For a gripper that takes 20 kg paper sacks by their sides, design the right-hand blade, which swings down on a shaft 320 mm above the conveyor belt and presses on the sack with up to 390 N. The sack is 450 mm long and 120 mm high and lies from 235 mm in front of the head's middle to 215 mm behind it; two arms hold the blade through 30 mm wide pads on its back, 240 mm before and behind the middle, 226 to 292 mm from the shaft along the arm, and with their faces 30 mm outward of it. The blade must not touch the belt or cut the paper, and all of it must stay within 600 mm of the head's vertical turning axis, which is 155 mm from the shaft, when the arm is raised to 32° below level; 40 a year.

The gripping face is a flat strip from 221 to 305 mm below the shaft, its last millimetre rounded off, so upright it ends 15 mm above the belt. It is 600 mm long and overlaps the sack by 90 mm in front and 60 mm behind.

I laser-cut it from 4 mm S235 sheet. As a plain strip, 390 N spread between the pads would bow it by about 3.6 mm. A 30 mm lip along the upper edge, folded 17° away from the sack, brings that under 1 mm. The lip also starts about 20 mm below the sack's top, so the paper there meets a bend and not a cut edge. The lower edge has no such bend, and it too presses on the paper, 15 mm above the belt. Left square from the laser it could slit the sack, so it has a 1 mm radius on the sack's side, ground on before the lip is folded. The radius runs round both lower corners and up the ends as far as the bend.

Three corners are rounded to 20 mm and the lip's front corner to 60 mm, as a sharp corner would catch the paper. With the arm raised, the front lower corner is the farthest point, at 531 mm from the turning axis.

The part in FreeCAD (millimetres):

```python
"""Right jaw blade. x runs along the arm from the shaft's axis, y to the rear from the head's middle, z outward from the gripping face, which lies 26 mm outward of the shaft's axis."""

import math
import FreeCAD as App
import Part
from FreeCAD import Vector

BLADE_T, BLADE_FRONT, BLADE_REAR, BLADE_EDGE = 4, 325, 275, 305
BLADE_FOLD, BLADE_LIP, LIP_ANGLE, LIP_R = 221, 30, 17, 6
BLADE_NOSE_R, BLADE_CORNER_R = 60, 20
BLADE_EDGE_R = 1  # on the sack's side, so that the cut edge doesn't slit the paper

LIP_K = 0.43
LIP_BEND = math.radians(LIP_ANGLE) * (LIP_R + LIP_K * BLADE_T)  # the bend's width in the flat


def blade_outline(side):
    """In the flat. The long end, with the round nose, is the front one."""
    inner = BLADE_FOLD - LIP_BEND - BLADE_LIP
    front, rear = -side * BLADE_FRONT, side * BLADE_REAR
    corners = [
        (Vector(inner, front, 0), BLADE_NOSE_R),
        (Vector(BLADE_EDGE, front, 0), BLADE_CORNER_R),
        (Vector(BLADE_EDGE, rear, 0), BLADE_CORNER_R),
        (Vector(inner, rear, 0), BLADE_CORNER_R),
    ]
    arcs = []
    for i, (corner, r) in enumerate(corners):
        before = corners[i - 1][0]
        after = corners[(i + 1) % 4][0]
        start = corner + (before - corner).normalize() * r
        end = corner + (after - corner).normalize() * r
        center = start + end - corner
        middle = center + (corner - center).normalize() * r
        arcs.append((start, middle, end))
    edges = []
    for i, (start, middle, end) in enumerate(arcs):
        edges.append(Part.Arc(start, middle, end).toShape())
        edges.append(Part.LineSegment(end, arcs[(i + 1) % 4][0]).toShape())
    return Part.Face(Part.Wire(edges))


def beyond(x):
    """The space on the edge's side of x."""
    return Part.makeBox(200, 1000, 100, Vector(x, -500, -50))


side = 1

fold = Vector(BLADE_FOLD, 0, BLADE_T + LIP_R)
fold_dir = Vector(0, 1, 0)
outline = blade_outline(side)

flat = outline.extrude(Vector(0, 0, BLADE_T))
lip = flat.cut(beyond(BLADE_FOLD - LIP_BEND))
lip = lip.translated(Vector(LIP_BEND, 0, 0)).rotated(fold, fold_dir, LIP_ANGLE)

rounded = flat.makeFillet(BLADE_EDGE_R, [e for e in flat.Edges if e.CenterOfMass.z < 0.01])
face = rounded.common(beyond(BLADE_FOLD))

bend = outline.translated(Vector(0, 0, -3 * BLADE_T)).extrude(Vector(0, 0, 6 * BLADE_T))
bend = bend.translated(Vector(LIP_BEND / 2, 0, 0)).rotated(fold, fold_dir, LIP_ANGLE / 2)

section = Part.Face(Part.makePolygon([
    Vector(BLADE_FOLD, -BLADE_FRONT, 0),
    Vector(BLADE_FOLD, -BLADE_FRONT, BLADE_T),
    Vector(BLADE_FOLD, BLADE_FRONT, BLADE_T),
    Vector(BLADE_FOLD, BLADE_FRONT, 0),
    Vector(BLADE_FOLD, -BLADE_FRONT, 0),
]))
sheet = section.revolve(fold, fold_dir, LIP_ANGLE).common(bend)
sheet = sheet.fuse(face).fuse(lip).removeSplitter()

result = sheet
Part.show(result)
```
